The hydraulic damper of a prosthetic knee rocks on a pin at its foot. Wanted: the part between damper body and pin, which also closes the body's spring accumulator and lets the damper's force be measured. Datum: pin axis, on the damper's centreline.

- Pin: 9.97 mm, hardened, running across. The frame's inner faces are 56 mm apart; the damper rocks through 13° at each deep bend, without lubrication.
- Body: aluminium, its flat end 12 mm above the pin axis, 44 mm wide, reaching from 19 mm behind to 17 ahead. A 24 mm bore opens there.
- A spring, 16.4 mm outside, stands in that bore on this part, 8 mm above the pin axis. The space round it must breathe, and an M3 screw must pass up the centreline to draw the accumulator's piston down for filling.
- Force: 9.0 kN of push, 7.5 kN of pull.
- A strain gauge, 9 × 5 mm, needs a flat that strains with the load.
- 1,500 a year.

The pin passes right under the accumulator, so the part is a bridge: a plate with an ear at each side. It is 55 mm wide, which leaves 0.5 mm to the frame on each side.

Each ear is 8 mm thick and holds a dry composite bush in a 12 mm bore, both reamed in line. At 9.0 kN the bushes see 9,048 / (2 × 8 × 10) = 57 MPa. At 7.5 kN of pull the ears see 7,480 / 96 mm² = 78 MPa, easy for 7075-T6.

The plate is 6.4 mm thick. The reamer, passing from ear to ear, leaves a groove 0.4 mm deep along the middle of its underside. The plate then clears the pin by 1.0 mm, its flush screw heads clear it by 0.6 mm, and 2.0 mm of floor stay under the spring. A 17 mm pocket seats the spring, a 3.4 mm hole vents it and lets the M3 screw through, and a low spigot centres the part in the body's bore.

Four countersunk M4 screws stand symmetrically round the centreline, so a pull doesn't prise the plate to one side: 7,480 / (4 × 8.78) = 213 MPa. The slanting shoulder between plate and ear is the gauge's flat. Spigot and outline are milled first, then the ears.

CAD program (FreeCAD, mm):

```python
"""Load yoke. Closes the accumulator and takes the damper's force to the pivots; the gauge on its shoulder gives the knee moment."""

import FreeCAD as App
import Part
from FreeCAD import Vector

UP = Vector(0, 0, 1)
DOWN = Vector(0, 0, -1)
RIGHT = Vector(1, 0, 0)
LEFT = Vector(-1, 0, 0)
SIDES = (1, -1)

PIVOT_BUSH_D = 12
BORE = 24
BODY_Z = 12
SPRING_POCKET_D = 17
YOKE_W, YOKE_D, YOKE_Z, EAR_W, EAR_R, YOKE_POCKET = 55, 32, 5.6, 8, 9, 8
YOKE_WAIST = 17
YOKE_SCREWS = [(14.7 * a, 5.1 * b) for a in SIDES for b in SIDES]  # evenly round the rod's line, so that its pull doesn't prise the yoke
SCREW_D, SCREW_SINK = 4.3, 9


def yoke_blank():
    x = -YOKE_W / 2
    side = Part.Wire([
        Part.LineSegment(Vector(x, EAR_R, BODY_Z), Vector(x, EAR_R, 0)).toShape(),
        Part.Arc(Vector(x, EAR_R, 0), Vector(x, 0, -EAR_R), Vector(x, -EAR_R, 0)).toShape(),
        Part.LineSegment(Vector(x, -EAR_R, 0), Vector(x, -EAR_R, BODY_Z)).toShape(),
        Part.LineSegment(Vector(x, -EAR_R, BODY_Z), Vector(x, EAR_R, BODY_Z)).toShape(),
    ])
    ears = Part.Face(side).extrude(RIGHT * YOKE_W)
    gap = YOKE_W - 2 * EAR_W
    ears = ears.cut(Part.makeBox(gap, YOKE_D, 2 * BODY_Z, Vector(-gap / 2, -YOKE_D / 2, -BODY_Z)))

    half = [(YOKE_WAIST, -YOKE_D / 2), (YOKE_W / 2, -EAR_R), (YOKE_W / 2, EAR_R), (YOKE_WAIST, YOKE_D / 2)]
    points = [Vector(x, y, YOKE_Z) for x, y in half + [(-x, y) for x, y in reversed(half)]]
    plate = Part.Face(Part.makePolygon(points + points[:1])).extrude(UP * (BODY_Z - YOKE_Z))
    corners = [e for e in plate.Edges
               if abs(abs(e.CenterOfMass.x) - YOKE_WAIST) < 1e-4 and abs(abs(e.CenterOfMass.y) - YOKE_D / 2) < 1e-4]
    plate = plate.makeFillet(4, corners)

    boss = Part.makeCylinder((BORE - 0.1) / 2, 1, Vector(0, 0, BODY_Z))
    blank = plate.multiFuse([ears, boss]).removeSplitter()
    return blank.cut(Part.makeCylinder(SPRING_POCKET_D / 2, 5, Vector(0, 0, YOKE_POCKET)))


yoke = yoke_blank()
yoke = yoke.cut(Part.makeCylinder(3.4 / 2, YOKE_POCKET - YOKE_Z + 0.5, Vector(0, 0, YOKE_POCKET), DOWN))
yoke = yoke.cut(Part.makeCylinder(PIVOT_BUSH_D / 2, YOKE_W + 0.5, Vector(YOKE_W / 2, 0, 0), LEFT))

sink_depth = (SCREW_SINK - SCREW_D) / 2
for x, y in YOKE_SCREWS:
    yoke = yoke.cut(Part.makeCone(SCREW_SINK / 2, SCREW_D / 2, sink_depth, Vector(x, y, YOKE_Z)))
    yoke = yoke.cut(Part.makeCylinder(SCREW_D / 2, BODY_Z - YOKE_Z - sink_depth + 0.5, Vector(x, y, YOKE_Z + sink_depth)))

result = yoke.removeSplitter()
Part.show(result)
```
